At both ends of two belt-driven axes a block closes the open channel, carries two stop buffers and, on one of the axes, holds up a cover strip. Take heights from the channel's floor and widths from its middle: the floor has M4 threads at ±31 mm, the opening is 98 mm wide, and the strip lies at 29 mm with M3 screws at ±23.5 mm. The buffers have M4 x 8 studs and must sit at ±39 mm, 23 mm up; from their seat to the end of the channel there are at least 12 mm. A belt wheel on its pin stands partly under the block, from -22 to -4 mm and 18.5 mm high, and the rail's seat runs through from 5 to 25 mm, up to 5.5 mm high. A loaded carriage hits both buffers with 1,440 N in all. The robot is built 600 times a year, with four blocks in each.

The crash load and the wheel underneath set the shape: a bridge 12 mm thick, 97 mm wide and 29 mm high, milled from 6061-T6 bar and anodised black.

An arch from -23 to 26 mm, 19.5 mm high, spans wheel and rail seat and clears the pin by 1 mm. The 9.5 mm left above it takes the strip's M3 threads, 6 mm deep. The buffer studs screw into M4 threads through the full 12 mm.

Two M4 screws run down through the legs, heads sunk 4.5 mm so that the strip lies flat. They are the tight spot. The blow lands 23 mm up and tips the block about its edge, 6 mm from the screws: 1,440 x 23 / (2 x 6) = 2.8 kN in each. An M4 stainless screw of class 70 yields near 3.9 kN, so it holds, with a modest margin.

The model, in CadQuery:

```python
"""End block."""

import cadquery as cq

PITCH = {3: 0.5, 4: 0.7, 5: 0.8, 6: 1.0}  # ISO coarse threads
CLEARANCE = {3: 3.4, 4: 4.5, 5: 5.5, 6: 6.6}
COUNTERBORE = {3: 6.5, 4: 7.5, 5: 9.5, 6: 11}
WEB = -31
BEAM_COVER_PITCH = 47
BUFFER_YS = (-39, 39)
BUFFER_Z = -8
END_BLOCK, END_ARCH, END_ARCH_TOP, END_SCREW_Y = (12, 97, 29), (-23, 26), -11.5, 31

arch = (
    cq.Workplane("XY", origin=(0, sum(END_ARCH) / 2, 0))
    .box(END_BLOCK[0], END_ARCH[1] - END_ARCH[0], END_ARCH_TOP - WEB, centered=(True, True, False))
    .edges("|X and >Z")
    .fillet(3.5)
)

block = (
    cq.Workplane("XY")
    .box(*END_BLOCK, centered=(True, True, False))
    .edges("|X")
    .fillet(1)
    .cut(arch)
)

top = (0, 0, END_BLOCK[2])
block = (
    block.faces(">Z")
    .workplane(origin=top)
    .pushPoints([(0, -END_SCREW_Y), (0, END_SCREW_Y)])
    .cboreHole(CLEARANCE[4], COUNTERBORE[4], 4.5)
)

cover_screws = [(0, -BEAM_COVER_PITCH / 2), (0, BEAM_COVER_PITCH / 2)]
block = (
    block.faces(">Z")
    .workplane(origin=top)
    .pushPoints(cover_screws)
    .hole(3 - PITCH[3], 6 + 3 * PITCH[3])
    .faces(">Z")
    .workplane(origin=top)
    .pushPoints(cover_screws)
    .hole(3, 6)
)

block = (
    block.faces(">X")
    .workplane(origin=(END_BLOCK[0] / 2, 0, 0))
    .pushPoints([(y, BUFFER_Z - WEB) for y in BUFFER_YS])
    .hole(4)
)

result = block
```
